The solar panel of a wooden toy car has to be fixed to the two walls that carry it, by a child and without tools.

- The panel is 55 mm square and weighs about 11 g. Its back is flat, apart from lumps of resin 2 mm high, which reach 17 mm from the centre line.
- The walls are 2.5 mm thick and 43 mm apart between centres. Their top edges are laser-cut wood, straight but not perfectly level with each other, and slope at 15 degrees.
- A hand may lean on the panel with 50 N.
- The car may stand behind a window at 60 °C.

One piece is wanted for each wall, 100,000 a year.

Glue would need two level edges and a child who can hold the panel still. Double-sided foam sticks at once, and its 2 mm thickness evens out the difference between the walls. 

Each strip is 50 mm long, nearly the panel's full length. It is 8 mm wide, so when it lies flush with the panel's side it covers from 19.5 to 27.5 mm off the centre line, clear of the resin lumps. The wall's edge, from 20.25 to 22.75 mm, falls wholly on it.

On the slope, 50 N pushes the panel down with 13 N. Over the two wall edges, 250 mm², that is about 0.05 MPa of shear. How far the foam squashes, and how it holds at 60 °C, has to be tested.

A steel-rule die cuts the strips on their liner, with 0.5 mm corners.

The part in CadQuery (millimetres):

```python
"""Foam tape."""

import cadquery as cq

TAPE_L = 50
TAPE_W = 8
TAPE_T = 2
TAPE_CORNER = 0.5

result = (
    cq.Workplane("XY")
    .rect(TAPE_L, TAPE_W)
    .extrude(TAPE_T)
    .edges("|Z")
    .fillet(TAPE_CORNER)
)
```
